Wing and landing gear of a drone are each held by M6 screws. The pod's frames are 6 mm plywood and can't be tapped, so a fitting on the frame's face must take the screw.

From the seat face, where the screw enters:
- the screw's axis is parallel to the frame, 8 mm from its face, and the screw enters 12.5 to 14 mm;
- the frame has two M4 bolt holes, 20 mm apart and 26 mm below the seat, one on each side of the screw's axis;
- the seat end passes through a window in the pod's skin, 18 × 32 mm with 4 mm corners.

The worst landing pushes on the seat with 1,000 N and rocks it with 4 N m in the frame's plane. Wing screws are undone at every rigging. Make 480 a year, one kind for wing and gear.

A length of 16 × 30 mm bar does the whole job, so the part is sawn from extruded 6061-T6, milled round along its four long edges, then drilled and tapped. It is 35 mm high.

With the screw's axis 8 mm from the frame, 16 mm of thickness puts the thread in the middle, with 5 mm of metal before and behind. The M6 thread is 20 mm deep, more than any screw enters, and aluminium stands repeated rigging far better than plywood or plastic. The tapping drill runs right through, so chips fall out.

Two 4.5 mm cross holes take the M4 bolts. The worse bolt carries 1,000 / 2 + 4,000 / 20 = 700 N, which presses on the plywood at 700 / (4 × 6) = 29 MPa.

Stock bar has nearly sharp corners, and a sharp one would foul the window's 4 mm corner by 0.2 mm. Milled to 3 mm radii, they keep an even 1 mm gap in the skin's window. Anodising protects it.

The part in FreeCAD (millimetres):

```python
"""Hardpoint. Bolted to a main frame or the gear frame; takes a wing screw or a gear bolt in its top face."""

import FreeCAD as App
import Part
from FreeCAD import Vector

CLEAR = {2.2: 2.5, 3: 3.4, 4: 4.5, 5: 5.5, 6: 6.6}
HARDPOINT, HARDPOINT_BOLTS, HARDPOINT_BOLT_Z, HARDPOINT_THREAD = (16, 30, 35), 20, -26, 20
X = Vector(1, 0, 0)
DOWN = Vector(0, 0, -1)

length, width, height = HARDPOINT
part = Part.makeBox(length, width, height, Vector(-length / 2, -width / 2, -height))
part = part.makeFillet(3, [e for e in part.Edges if e.BoundBox.ZLength > height / 2])

holes = [
    Part.makeCylinder(2.5, height + 2, Vector(0, 0, 1), DOWN),
    Part.makeCylinder(3, HARDPOINT_THREAD + 1, Vector(0, 0, 1), DOWN),  # M6
]
for side in (1, -1):
    start = Vector(-length / 2 - 1, side * HARDPOINT_BOLTS / 2, HARDPOINT_BOLT_Z)
    holes.append(Part.makeCylinder(CLEAR[4] / 2, length + 2, start, X))

for hole in holes:
    part = part.cut(hole)

result = part.removeSplitter()
Part.show(result)
```
